- Upper bearing of a tripod head's ball: the ball is pressed up against it to lock, and turns in it when free.
- Datum: the housing's inner shoulder, facing down. Bore below it 27 mm; mouth above it 24 mm.
- Ball: 26 mm, anodised aluminium, centre 6 mm below the shoulder.
- The stem, 10 mm thick, can drop sideways into a notch 10.4 mm wide in the housing's wall. It must pass freely.
- Opposite the notch, the bore has a blind round hole, 3 mm wide and 1 mm deep, centred 2.25 mm below the shoulder, to keep the piece from turning.
- Load: 1.3 kN upward when locked. Friction of about 0.2 is wanted, dry, without scoring the ball.
- It goes in from below and must stay there while the ball is fitted.
- 5,000 a year.

The ball must slide smoothly, dry, and still be gripped, so this is an acetal ring between two aluminium parts. It is injection moulded, which gives the spherical seat directly.

The ring is 27 mm outside and 3 mm high, hollowed to the ball's 13 mm radius. Its wall grows from about 0.85 mm at the lower edge to 2 mm under the shoulder. The projected bearing area is some 71 mm², so 1.3 kN makes about 18 MPa.

A 12 mm gap leaves the notch clear for the stem, and also lets the ring be pinched smaller. Opposite the gap, a pip stands out 0.6 mm and snaps into the housing's hole. Passing the bore closes the gap by only about 2 mm. The pip is 2 mm wide and 1.5 mm high, so it enters the 3 mm hole easily and holds the gap at the notch.

CAD program (CadQuery, mm):

```python
"""Liner. An open ring, upside down. It springs into the top of the bore, where its pip keeps its gap at the notch."""

import cadquery as cq

BALL_D, BALL_Z = 26, 43.5
BORE = 27
BORE_TOP = 49.5
LINER_H = 3
LINER_GAP = 12
PIP_W = 2
PIP_H = 1.5
PIP_OUT = 0.6

pip = (
    cq.Workplane("XY", origin=(-BORE / 2, 0, LINER_H - PIP_H))
    .rect(2 * PIP_OUT, PIP_W)
    .extrude(PIP_H)
)
ball = cq.Workplane("XY", origin=(0, 0, BORE_TOP - BALL_Z)).sphere(BALL_D / 2)
gap = cq.Workplane("XY").box(BORE, LINER_GAP, LINER_H, centered=(False, True, False))

liner = (
    cq.Workplane("XY")
    .circle(BORE / 2)
    .extrude(LINER_H)
    .union(pip)
    .cut(ball)
    .cut(gap)
)

result = liner
```
